- Crowns the moving inner mast of a 1,400 kg stacker. Two hydraulic rods push it up, and it lifts the mast's rails.
- Positions: forward from the bulkhead's face, and sideways from the centre line.
- Rails: steel channels from 60 to 170 forward, webs' outer faces 240 from the centre, flanges 45 wide pointing inward.
- Rods: 35 in diameter, at 115 forward and 330 to each side, with flat tops that can be tapped. Each pushes with up to 19.9 kN.
- A steel cross bar joins the rails below, from 60 to 72 forward.
- Chain pulleys hang under the plate, axes at 8 behind the datum and 67 below its underside, chains 175 from the centre. The chains' outer edge runs at 64 mm radius. A slack chain must not climb off.
- 300 a year; indoors.

The rods stand 90 mm outside the rails, so the plate works as two short cantilevers: 19.9 kN × 90 mm is 1.8 kN m. Counting only the rail's 110 mm of width, 35 mm of thickness gives 22.5 cm³ and 80 MPa. Plain S235 is enough at that stress. A plate this thick with a simple outline is flame-cut, then drilled and countersunk in a jig.

It is 720 mm wide and 210 mm deep, and tapers in ahead of and behind the rods. The rear edge reaches 36 mm behind the datum, over the tops of the pulleys. That leaves about 3 mm above the chains, so a slack one cannot climb out.

An M12 countersunk screw goes down into each rod and leaves the top flush. A 68 × 280 mm window between the rails, ahead of the cross bar, saves about 5 kg. Rails and cross bar are welded to the underside.

CAD program (build123d, mm):

```python
"""Top plate."""

from build123d import *

SIDES = (-1, 1)
CUT = Mode.SUBTRACT
CLEAR = {3: 3.4, 4: 4.5, 5: 5.5, 6: 6.6, 8: 9, 10: 11, 12: 13.5, 16: 17.5}
SINK = 2.24  # head of an ISO 10642 screw, in thread diameters
TOP_T = 35
RAIL_X = 60
RAIL_D = 110
TOP_CORNERS = [(-36, 233), (-10, 360), (122, 360), (RAIL_X + RAIL_D + 4, 268)]
TOP_WINDOW_X, TOP_WINDOW = 116, (68, 280)  # ahead of the upper cross bar
RAM_X = 115
RAM_Y = 330


def outline(*corners):
    """A face through corners (x, y), or (x, y, radius) where one is rounded."""
    with BuildSketch() as face:
        Polygon(*[corner[:2] for corner in corners], align=None)
        for x, y, *radius in corners:
            if radius:
                fillet(face.vertices().sort_by_distance((x, y, 0))[0], radius[0])
    return face.sketch


def both_ways(*corners):
    """A face that is symmetric about its x axis, from the corners of one half."""
    return outline(*corners, *[(x, -y, *radius) for x, y, *radius in reversed(corners)])


def countersunk(size, places, depth, sunk=0):
    """Clearance holes with the seat of an ISO 10642 head."""
    head, shank = SINK * size / 2 + sunk, CLEAR[size] / 2
    cutter = Solid.revolve(Plane.XZ * outline((0, 1), (head + 1, 1), (shank, shank - head), (shank, -depth), (0, -depth)).face(), 360, Axis.Z)
    with Locations(*[place * Rot(0, 0, 90) for place in places]):
        add(cutter, mode=CUT)


with BuildPart() as part:
    with BuildSketch():
        add(both_ways(*[(x, y, 5) for x, y in TOP_CORNERS]))
        with Locations((TOP_WINDOW_X, 0)):
            RectangleRounded(*TOP_WINDOW, 20, mode=CUT)
    extrude(amount=TOP_T)
    countersunk(12, [Pos(RAM_X, s * RAM_Y, TOP_T) for s in SIDES], TOP_T)

result = part.part
```
